Between a twelve-pin signal socket and the machined pad of a motor housing, something must keep out coolant spray and oil mist to IP65. The socket's flange is 26 mm square. From its centre, four M2.5 screws stand 9.9 mm out each way and pass 2.7 mm holes in the flange. The socket's round tail, 17.6 mm across, drops into an 18 mm hole in the pad. The pad is 30 mm wide, and 1 mm is left between flange and pad once the screws are tight. Nothing moves after fitting. Two go on each motor, 800 a year.

Nitrile rubber resists oil and coolant, and comes as sheet. At 800 a year the outline is laser cut, which needs no die.

The sheet is 1.2 mm thick and is squeezed to 1 mm, about 17 %. That presses it against both faces without asking much of M2.5 screws. The outline follows the 26 mm flange, with corners of 2 mm radius, so the whole flange bears on rubber. The 18 mm hole matches the pad's and clears the tail by 0.2 mm all round.

The four 2.7 mm holes leave 1.75 mm of rubber to the outer edges and about 3.65 mm to the middle hole. The wider strip is the one that keeps the socket's hole dry, since spray can creep under a screw's head and down to the gasket. The M2.5 screws themselves place the gasket, with 0.1 mm of play all round, so it needs no careful laying.

The model, in CadQuery:

```python
"""Signal gasket."""

import cadquery as cq

GASKET_SHEET = 1.2


def corners_of(x, y):
    return [(x, y), (-x, y), (-x, -y), (x, -y)]


SIGNAL_FLANGE = 26
SIGNAL_HOLES = corners_of(9.9, 9.9)
SIGNAL_BORE = 18
SIGNAL_HOLE_D = 2.7
length = SIGNAL_FLANGE
width = SIGNAL_FLANGE
radius = 2
bore = SIGNAL_BORE
holes = SIGNAL_HOLES
hole_d = SIGNAL_HOLE_D

result = (
    cq.Workplane("XY")
    .box(length, width, GASKET_SHEET, centered=(True, True, False))
    .edges("|Z")
    .fillet(radius)
    .faces(">Z")
    .workplane(origin=(0, 0, 0))
    .hole(bore)
    .faces(">Z")
    .workplane(origin=(0, 0, 0))
    .pushPoints(holes)
    .hole(hole_d)
)
```
